A relief valve on a boat's steering ram is set by compressing its spring from outside. Design the screw that does this and closes the bore.

Depths run inward from the aluminium body's face. The hole is tapped M14 × 1 for 10.8 mm, and its 13 mm core runs on to 12.5 mm. A cone then leads into a smooth 10.5 mm bore, which is full size from 14 mm on. At the nominal 62 bar the spring's end lies 18.3 mm deep. The spring is 9.4 mm outside, 6.6 inside, presses with 78 N and has a rate of 12.8 N/mm. The valve's seat hole is 4 mm. Settings from 50 to 72 bar are needed.

Only the vented reservoir's pressure acts on the screw, but no oil may weep out. A fitter turns it with a plain screwdriver, and it shouldn't stand out by more than 2 mm. Salt spray reaches it. Quantity: 1,200 a year, two per drive.

Pressure on the 4 mm seat sets the travel: 12 bar less is 15 N, or 1.2 mm out, and 10 bar more is 1 mm in. The O-ring must stay in the smooth bore over that range.

The screw is turned from 316, because its end is open to spray. It is 18 mm long, so at 62 bar it lies just under the face, and at 50 bar it stands out by 0.9 mm. The M14 × 1 thread takes the outer 8 mm, with a run-out groove behind it.

The inner land is 10.42 mm across. Its groove, 8.1 at the root and 2.1 wide, starts 1.2 mm from the spring end and holds an 8 × 1.5 O-ring. The ring is smaller than the thread's core, so it passes the thread without being cut.

A 6 mm pilot centres the spring, and a 2 mm slot takes the screwdriver.

CAD program (CadQuery, mm):

```python
"""Adjuster. Sets a relief spring, which bears on z = 0."""

import cadquery as cq

M14X1 = (14, 1)  # diameter, pitch
RELIEF_W = 2.5  # thread run-out groove


def relief(thread):
    """Diameter of the run-out groove of an outside thread."""
    d, pitch = thread
    return round(d - 1.5 * pitch, 1)


RUN = 0.04  # play of running and slip fits, off the shaft
RELIEF_BORE = 10.5
SPRING_PILOT_D = 6
SPRING_PILOT_L = 4
ADJUSTER_L, ADJUSTER_THREAD_L, ADJUSTER_GROOVE_AT, ADJUSTER_GROOVE_W, ADJUSTER_GROOVE_D = 18, 8, 1.2, 2.1, 8.1  # 1.2 out to 1 in: 50 to 72 bar
ADJUSTER_SLOT = (2, 2.5)


def half_section(*points):
    """The section to revolve about Z, from corners (diameter, z) or (diameter, z, chamfer)."""
    spots = [cq.Vector(p[0] / 2, p[1]) for p in points]
    outline = []
    for k, (point, spot) in enumerate(zip(points, spots)):
        neighbours = (spots[k - 1], spots[(k + 1) % len(spots)])
        outline += [spot + (n - spot).normalized() * point[2] for n in neighbours] if len(point) > 2 else [spot]
    return cq.Workplane("XZ").polyline(outline).close()


def groove(d, root, start, width):
    """Corners of a groove in the diameter d, in rising z."""
    return [(d, start), (root, start), (root, start + width), (d, start + width)]


land, thread_at, neck = RELIEF_BORE - 2 * RUN, ADJUSTER_L - ADJUSTER_THREAD_L, relief(M14X1)
thread_d = M14X1[0]
body = half_section(
    (0, -SPRING_PILOT_L), (SPRING_PILOT_D, -SPRING_PILOT_L, 0.5), (SPRING_PILOT_D, 0), (land, 0, 0.4),
    *groove(land, ADJUSTER_GROOVE_D, ADJUSTER_GROOVE_AT, ADJUSTER_GROOVE_W), (land, thread_at - RELIEF_W), (neck, thread_at - RELIEF_W), (neck, thread_at),
    (thread_d, thread_at), (thread_d, ADJUSTER_L, 0.8), (0, ADJUSTER_L)).revolve(360, (0, 0), (0, 1))
slot = (
    cq.Workplane("XY", origin=(0, 0, ADJUSTER_L - ADJUSTER_SLOT[1]))
    .box(thread_d + 1, *ADJUSTER_SLOT, centered=(True, True, False))
)

result = body.cut(slot)
```
